In a servo motor's stator, each of twelve teeth needs an insulating cap at both ends, which guides the winding wire and anchors its ends; that makes 480,000 a year. Seen from the motor's axis and the core's end face, the tooth is 7.5 mm wide between 25 and 40 mm out, a 1.7 mm hole lies at 41.6 mm, slot paper 0.25 mm thick lies against the tooth's sides and stands 2 mm proud, and the end turns need 3.6 mm of height above the cap's saddle at the inside and 4.9 mm at the outside. At the rear end, 1 mm terminal pins stand 41.2 mm out, 3.3 mm to each side of the tooth's middle, with a third in the middle of one tooth, and are dip-soldered before potting. The cap must clear the 47.4 mm rotor bore and an 87 mm housing, stay under 8 mm high, and work at class F temperatures.

Soldering the pins and years beside hot copper call for PPS; 40% glass keeps the thin cheeks stiff while the wire pulls on them. One moulding serves both ends, and its pin holes stay empty at the front.

The saddle over the tooth is 2.3 mm thick. Height alone doesn't save the paper: it lies 0.25 mm outside a saddle of the tooth's 7.5 mm on each side, so the taut wire turns most of the corner on its edge and crushes it. From 1.6 mm above the core upward, the saddle is therefore 8.2 mm wide, which covers the paper with 0.1 mm to spare on each side. This overhang is 0.7 mm thick and open toward the core, so the mould needs no slide for it.

Paper that stands 2 mm proud would hold the cap off the core. Its designer is asked to cut it to stand 1.4 mm proud at each end, which leaves 0.2 mm beneath the overhang for what core and paper vary in length. Room for the full 2 mm would lift saddle and cheeks by 0.6 mm, and the outer cheek to 8 mm, which is too high. The saddle's long edges are rounded to 0.6 mm for the same wire.

Two cheeks keep the turns in place. The inner one is 6 mm high and the outer one 7.4 mm, each just above the end turns beside it. They are 11.6 and 19 mm wide, which leaves a gap to the next cap. The inner cheek starts 23.95 mm from the axis, clear of the bore.

The outer cheek has three holes, 0.99 mm across and 3.5 mm deep, that grip the pins. A 1.6 mm peg, 2.5 mm long, locates the cap in the core until the wire holds it down.

The model, in OpenSCAD:

```openscad
// Tooth insulator. The end cap of the tooth along x; origin on the axis in the core's end face.

$fn = 96;

MOULD_DRAFT = 0.5;
EDGE = 0.3;  // lead-in at the peg's end
TOOTH_W = 7.5;
SLOT_IN = 25;  // back of the tooth tip, from the axis
SLOT_OUT = 40;  // slot bottom
PEG_R = 41.6;  // each insulator's peg stands in a hole behind its tooth
PEG_HOLE = 1.7;
PEG = [PEG_HOLE - 0.1, 2.5];
LINER_T = 0.25;  // the slot paper, against the tooth's sides
LINER_PROUD = 1.4;  // beyond each end of the core, as asked of the paper's designer
SADDLE_LIP = [LINER_PROUD + 0.2, TOOTH_W + 2 * (LINER_T + 0.1)];  // underside and width of the overhang that keeps the wire off the paper's edge
SADDLE_T = SADDLE_LIP[0] + 0.7;
SADDLE_ROUND = 0.6;
INNER_CHEEK = [23.95, 11.6, 6];  // from the axis, width, height
CHEEK_D = 85;
CHEEK_W = 19;
CHEEK_H = 7.4;
COIL_PIN = [1, 8];  // the winder wraps start and finish round a pin each; they are dip-soldered, and carry the motor's connection board
COIL_PIN_R = 41.2;
COIL_PIN_Y = 3.3;
COIL_PIN_SEAT = [COIL_PIN[0] - 0.01, 3.5];  // the pin's swaged barb, which bites in this hole, is left out
COIL_ENDS = [[COIL_PIN_R, -COIL_PIN_Y], [COIL_PIN_R, COIL_PIN_Y]];  // start and finish
INDEX_PIN = [COIL_PIN_R, 0];  // a third pin, on the first tooth only, clocks the board
eps = 0.01;

// How far a drafted wall leans in over a height.
function lean(height) = height * tan(MOULD_DRAFT);

// A block on z = 0 whose four sides lean in by the draft angle.
module drafted(x0, x1, width, height) {
    length = x1 - x0;
    inset = 2 * lean(height);
    translate([(x0 + x1) / 2, 0, 0])
        linear_extrude(height, scale = [(length - inset) / length, (width - inset) / width])
            square([length, width], center = true);
}

// A straight peg down from z = 0, with a lead-in at its end.
module peg(d, height, lead) {
    rotate_extrude()
        polygon([
            [0, -height],
            [d / 2 - lead, -height],
            [d / 2, -height + lead],
            [d / 2, eps],
            [0, eps]
        ]);
}

// Cross-section of the saddle, across the tooth.
module saddle_section() {
    lip = SADDLE_LIP[0];
    lip_w = SADDLE_LIP[1];
    round_z = SADDLE_T - SADDLE_ROUND;
    round_y = lip_w / 2 - lean(round_z - lip) - SADDLE_ROUND / cos(MOULD_DRAFT);
    steps = 24;

    half = [
        [TOOTH_W / 2 - lean(lip), 0],  // drawn toward the core
        [TOOTH_W / 2, lip],
        [lip_w / 2, lip],
        for (i = [0:steps])
            let (a = MOULD_DRAFT + (90 - MOULD_DRAFT) * i / steps)
                [round_y + SADDLE_ROUND * cos(a), round_z + SADDLE_ROUND * sin(a)]
    ];

    polygon([
        each half,
        for (i = [len(half) - 1:-1:0]) [-half[i][0], half[i][1]]
    ]);
}

module saddle() {
    translate([SLOT_IN - 0.5, 0, 0])
        rotate([90, 0, 90])
            linear_extrude(SLOT_OUT - SLOT_IN + 1)
                saddle_section();
}

module inner_cheek() {
    drafted(INNER_CHEEK[0], SLOT_IN, INNER_CHEEK[1], INNER_CHEEK[2]);
}

module outer_cheek() {
    intersection() {
        cylinder(h = CHEEK_H, r1 = CHEEK_D / 2, r2 = CHEEK_D / 2 - lean(CHEEK_H), $fn = 360);
        drafted(SLOT_OUT, CHEEK_D, CHEEK_W, CHEEK_H);
    }
}

difference() {
    union() {
        saddle();
        inner_cheek();
        outer_cheek();
        translate([PEG_R, 0, 0])
            peg(PEG[0], PEG[1], EDGE);
    }
    for (p = [each COIL_ENDS, INDEX_PIN])
        translate([p[0], p[1], CHEEK_H - COIL_PIN_SEAT[1]])
            cylinder(h = COIL_PIN_SEAT[1] + eps, d = COIL_PIN_SEAT[0]);
}
```
